- The piece under a crop helicopter that ties its two granule funnels together and carries the gate's servo and the spreading disc's drive.
- Datum: the servo's output axis, at the deck's upper face; x forward.
- Servo, put in from above, output down: case 40.4 × 20 mm, running rearward from 10.1 mm ahead of the axis; four ear holes, 49.5 × 10 mm apart.
- Funnels: four plastic bosses, 8 mm across with 3.5 mm cores, stand on the deck at x = ±24, y = ±17.
- Funnel spouts pass at each side, from y = ±23.8 outward, for x within ±14.
- The disc's carrier lies against the underside with M4 holes at x = ±117, y = ±7; it is 28 mm wide.
- Carrier, motor and disc weigh about 0.45 kg; landings reach 3 g.
- Fertiliser dust, washing.
- Yearly need: 200.

Everything meets this piece on two parallel faces, so a flat plate does it: 3 mm 6061, laser-cut, with the servo's M3 holes tapped afterwards. Three millimetres gives those threads six turns.

The plate is 248 mm long. It is 46 mm wide in the middle, where the funnel bosses sit, which leaves 0.8 mm to each spout. From there it tapers to 28 mm at the ends, the carrier's width.

The weak place is beside the servo's window, where two boss holes also cut the section. There 46 - 20.6 - 9 = 16.4 mm of width remains. At 3 g each end carries 6.6 N, 93 mm out from the bosses, so the stress is 0.62 N m / 24.6 mm³ = 25 MPa.

The window is 0.6 mm larger than the servo's case each way. The holes for the bosses and the carrier are plain 4.5 mm.

The part in build123d (millimetres):

```python
"""Spreader deck."""

import math
from build123d import *

PLATE = 3
CLEAR = {2.5: 2.9, 3: 3.4, 4: 4.5, 5: 5.5, 6: 6.6}  # clearance holes
SERVO = (40.4, 20)
SERVO_AXIS = 10.1
SERVO_HOLES = (49.5, 10)
SPREADER_DECK = (124, 23)
SPREADER_SCREW = (24, 17)
STIRRUP_SCREW = (117, 7)
HIGH = (Align.CENTER, Align.CENTER, Align.MAX)


def rounded(corners, close=True):
    """A wire of lines and arcs through corners (u, v) or (u, v, radius)."""
    points = [Vector(*c[:2]) for c in corners]
    arcs = []
    for k, (c, p) in enumerate(zip(corners, points)):
        if len(c) < 3 or not c[2] or (not close and k in (0, len(points) - 1)):
            arcs.append((p, None, p))
            continue
        a, b = (points[k - 1] - p).normalized(), (points[(k + 1) % len(points)] - p).normalized()
        half = math.acos(a.dot(b)) / 2
        leg = c[2] / math.tan(half)
        arcs.append((p + a * leg, p + (a + b).normalized() * (c[2] / math.sin(half) - c[2]), p + b * leg))
    edges = []
    for k, (start, middle, end) in enumerate(arcs):
        if middle is not None:
            edges.append(Edge.make_three_point_arc(start, middle, end))
        after = arcs[(k + 1) % len(arcs)][0]
        if (close or k < len(arcs) - 1) and (after - end).length > 1e-6:
            edges.append(Edge.make_line(end, after))
    return Wire(edges)


def outline(corners):
    """A flat face with those corners, facing up."""
    face = Face(rounded(corners))
    return face if face.normal_at().Z > 0 else -face


def drill(d, depth):
    """A hole down from each current place."""
    Cylinder(d / 2, depth, align=HIGH, mode=Mode.SUBTRACT)


def servo_screws():
    """The four ear holes round a servo's output."""
    return [(SERVO_AXIS - SERVO[0] / 2 + i * SERVO_HOLES[0] / 2, j * SERVO_HOLES[1] / 2) for i in (-1, 1) for j in (-1, 1)]


def servo_bay(depth):
    """The window and tapped holes for a servo at each current place."""
    with Locations((SERVO_AXIS - SERVO[0] / 2, 0)):
        Box(SERVO[0] + 0.6, SERVO[1] + 0.6, depth, align=HIGH, mode=Mode.SUBTRACT)
    with Locations(*servo_screws()):
        drill(3, depth)


length, width = SPREADER_DECK
with BuildPart() as deck:
    with BuildSketch():
        add(outline([(length, -14, 4), (length, 14, 4), (40, width, 20), (-40, width, 20), (-length, 14, 4), (-length, -14, 4), (-40, -width, 20), (40, -width, 20)]))
        with GridLocations(2 * SPREADER_SCREW[0], 2 * SPREADER_SCREW[1], 2, 2):
            Circle(CLEAR[4] / 2, mode=Mode.SUBTRACT)
        with GridLocations(2 * STIRRUP_SCREW[0], 2 * STIRRUP_SCREW[1], 2, 2):
            Circle(CLEAR[4] / 2, mode=Mode.SUBTRACT)
    extrude(amount=-PLATE)
    servo_bay(PLATE)

result = deck.part
```
